Steel shot is poured through a gondola's deck into an open hopper below. This part guides it. Heights are above the ground.

- The deck's top is at 1,237 mm and has an 82 mm hole. A flange 3 mm thick, with an 80.4 mm bore, lies on it and holds this part.
- A push-on cap for an 80 mm tube closes the top. Its skirt is 25 mm deep, and fingers need about 15 mm under it.
- A strainer basket, 72 mm across and 80 mm deep, hangs in the top by a 78 mm rim, 1 mm thick, and the cap lies on that rim.
- The hopper's open rim is at 1,225 mm. Shot must come out at least 250 mm below it, so that none bounces over.
- A full load heaps up to about 910 mm under the filler and must not block it.
- Rain, and a shock of 10 g.
- 4 a year.

Both ends follow from heights. The lower one must lie under 975 mm, to keep bouncing shot inside the hopper, and above the heap at about 910. It is set at 920. The heap's height is an estimate, so the first filling should check it.

The upper end stands 45 mm over the deck, at 1,282 mm. The strainer's rim lifts the cap by 1 mm, so between the flange and the cap's skirt 45 + 1 - 3 - 25 = 18 mm are left for fingers. The length is therefore 362 mm.

Stock tube of 80 x 2 mm suits the cap and the flange. Its 76 mm bore passes the 72 mm basket and stops the 78 mm rim. The tube carries little but itself, about 0.5 kg, so 2 mm is enough and still welds well to the flange. Sawing 6061 tube square is all the shaping it needs; paint follows.

CAD program (build123d, mm):

```python
"""Filler tube. Its lower end is on z = 0, which is 920 mm above the ground."""

from functools import cache
from build123d import *

DECK_Z = 1235
DECK = (1820, 1820, 2)
FLOOR_Z = DECK_Z + DECK[2]
FILLER = (80, 2)
FILLER_Z = (920, FLOOR_Z + 45)  # the mouth stands clear of the heap that a full load makes under it
LOW = (Align.CENTER, Align.CENTER, Align.MIN)
Z = Vector(0, 0, 1)


def aim(origin, z_dir=Z, x_dir=None):
    return Plane(origin=Vector(origin), x_dir=x_dir, z_dir=z_dir).location


def holes(d, spots, deep, way=Z):
    """Holes that enter at spots and run along way."""
    with Locations(*[aim(spot, way) for spot in spots]):
        Cylinder(d / 2, deep, align=LOW, mode=Mode.SUBTRACT)


def box_tube(w, h, wall, long, r=0):
    with BuildSketch() as section:
        if r:
            RectangleRounded(w, h, r)
            RectangleRounded(w - 2 * wall, h - 2 * wall, r - wall, mode=Mode.SUBTRACT)
        else:
            Rectangle(w, h)
            Rectangle(w - 2 * wall, h - 2 * wall, mode=Mode.SUBTRACT)
    extrude(section.sketch, long)


def round_tube(d, wall, long):
    with BuildSketch() as section:
        Circle(d / 2)
        Circle(d / 2 - wall, mode=Mode.SUBTRACT)
    extrude(section.sketch, long)


def cut_tube(section, long, *drilled):
    """A length of round or box tube along z; drilled: (diameter, spots, depth, way)."""
    with BuildPart() as part:
        (round_tube if len(section) == 2 else box_tube)(*section, long)
        for hole in drilled:
            holes(*hole)
    return part.part


@cache
def make_filler_tube():
    return cut_tube(FILLER, FILLER_Z[1] - FILLER_Z[0])


result = make_filler_tube()
```
